Two of these uprights carry the cloth back and the push handles of a powered wheelchair. Taking the pivot bolt as datum, a clamp bolt sits 158 mm straight above it, and at both bolts a 10 mm boss is pressed through the post from side to side; the handle's head has a 22.2 mm socket, 26 mm deep, whose mouth is 312 mm up and 48 mm behind, leaning 23 degrees rearward, with an M6 bolt running fore and aft through it 13 mm above the mouth. Each post takes 250 N rearward at that head, works outdoors, and 20 are needed a year.

The post runs straight up past both bolts, then leans back 23 degrees into the head. Tube of 22 mm fits the socket.

The clamp bolt is the highest fixed point. The head's bolt is 166 mm above it, so 250 N bends the post there with 41.5 N m. With a 2 mm wall and the boss's 10 mm hole that is 76 MPa, well within 6061-T6. The 10 mm holes go through the sides, where fore-and-aft bending stresses the tube least.

The bend radius is 90 mm, about four diameters, so the tube can be bent on a mandrel as delivered and keeps its temper. The bend begins 182 mm up, which leaves the clamp hole in straight tube. The foot ends 13 mm below the pivot, with 8 mm of metal under the hole.

CAD program (FreeCAD, mm):

```python
"""Back post."""

import math
import FreeCAD as App
import Part
from FreeCAD import Vector


def polar(r, angle, about=(0, 0)):
    return about[0] + r * math.cos(math.radians(angle)), about[1] + r * math.sin(math.radians(angle))


WALL = 2  # of all frame tubes
BACK_D = 22
BACK_KINK = 23
BACK_BEND_R = 90
BACK_RUNS = (200, 148)
BACK_TAIL = 13
QUADRANT_R = 158
HEAD_SOCKET = 26
HEAD_BOLT = 13
BACK_HOLE = 6.2
BACK_BOSS_D = 10
OVERSHOOT = 1  # of the drills, at both ends


def rod(at, way, d, length):
    return Part.makeCylinder(d / 2, length, at, way)


def swept(d, path):
    """A solid round bar along a path that starts upwards."""
    start = path.OrderedVertexes[0].Point
    section = Part.Wire(Part.Circle(start, Vector(0, 0, 1), d / 2).toShape())
    return path.makePipeShell([section], True, False)


def across(points, d, width):
    """Cross holes along Y through a tube that lies in the XZ plane."""
    return [rod(Vector(x, -width / 2, z), Vector(0, 1, 0), d, width) for x, z in points]


def xz(point, y=0):
    return Vector(point[0], y, point[1])


def back_at(up):
    """(x, z) on the posts' upper part, so far above the kink."""
    return polar(up, 90 + BACK_KINK, (0, BACK_RUNS[0]))


HEAD_FOOT = BACK_RUNS[1] - HEAD_SOCKET

# The bend starts and ends this far from the kink
bend = BACK_BEND_R * math.tan(math.radians(BACK_KINK / 2))
bend_start = (0, BACK_RUNS[0] - bend)
bend_middle = polar(BACK_BEND_R, BACK_KINK / 2, (-BACK_BEND_R, BACK_RUNS[0] - bend))
bend_end = back_at(bend)

path = Part.Wire([
    Part.LineSegment(xz((0, -BACK_TAIL)), xz(bend_start)).toShape(),
    Part.Arc(xz(bend_start), xz(bend_middle), xz(bend_end)).toShape(),
    Part.LineSegment(xz(bend_end), xz(back_at(BACK_RUNS[1]))).toShape(),
])

part = swept(BACK_D, path).cut(swept(BACK_D - 2 * WALL, path))

holes = across([(0, 0), (0, QUADRANT_R)], BACK_BOSS_D, BACK_D + 2 * OVERSHOOT)
holes.append(rod(
    xz(polar(BACK_D / 2 + OVERSHOOT, BACK_KINK, back_at(HEAD_FOOT + HEAD_BOLT))),
    xz(polar(-1, BACK_KINK)),
    BACK_HOLE,
    BACK_D + 2 * OVERSHOOT,
))
for hole in holes:
    part = part.cut(hole)

result = part
Part.show(result)
```
